A vehicle inlet has three places for an optional lock actuator. Where none is fitted, the opening must be shut against splash, and the cover must come off with a screwdriver.

Work from the faces of two screw bosses, at least 7.6 mm in diameter, 31 mm apart, with pilot holes 2.25 wide and at least 8.1 deep for 2.6 x 10 screws. Between them, 2 mm lower, is a port face of about 23 x 11 mm with a window of 16.6 x 4.6 through it. A soft sponge frame lies on that face: 23 x 11 outside, the same window, 3 mm thick when free. It wants 25 to 40% of squeeze and should not wander while the cover is being fitted.

Outdoors, -30 to +50 °C; 30,000 a year.

Squeeze should not depend on how hard the screws are turned, so the cover is a flat plate that seats on the bosses. The frame is then held at 2 mm, which is 33%.

It is injection moulded in PC-ABS V0 in a two-plate mould. At 39.5 x 15.5 mm the plate covers both bosses, and at 2.5 mm thick it leaves 7.5 mm of each screw for a hole at least 8.1 mm deep. The holes are 3 mm for the 2.6 screws.

Two tabs on the back, 4 mm long, pass through the frame and 2 mm into the window. They carry the frame during fitting and centre the cover, with 0.2 mm of play at each end and 0.3 above and below. Corners of 5 mm and a 0.6 edge radius leave nothing sharp, and 1° of draft frees plate and tabs.

CAD program (CadQuery, mm):

```python
"""Pad cover."""

import math

import cadquery as cq

DRAFT = 1
LOCK_PORT = (23, 11, 31)
PORT_WALL = 3.2
TAB_T = 1.5
TAB_L = 4
COVER_L, COVER_H, COVER_R, PLATE_T, PLATE_HOLE = 39.5, 15.5, 5, 2.5, 3


def port_tabs(width, height, pitch):
    """Two tabs that carry a gasket and centre its plate in the window."""
    spacing = width - 2 * PORT_WALL - TAB_T - 0.4
    tab_w = height - 2 * PORT_WALL - 0.6
    narrowing = 2 * TAB_L * math.tan(math.radians(DRAFT))
    tab = (
        cq.Workplane("XY")
        .rect(TAB_T, tab_w)
        .workplane(offset=-TAB_L)
        .rect(TAB_T - narrowing, tab_w - narrowing)
        .loft(ruled=True)
    )
    return tab.translate((-spacing / 2, 0, 0)).union(tab.translate((spacing / 2, 0, 0)))


outline = cq.Sketch().rect(COVER_L, COVER_H).vertices().fillet(COVER_R)

cover = (
    cq.Workplane("XY")
    .placeSketch(outline)
    .extrude(PLATE_T, taper=DRAFT)
    .faces(">Z")
    .edges()
    .fillet(0.6)
    .faces(">Z")
    .workplane(origin=(0, 0, 0))
    .rarray(LOCK_PORT[2], 1, 2, 1)
    .hole(PLATE_HOLE)
    .union(port_tabs(*LOCK_PORT))
)

result = cover
```
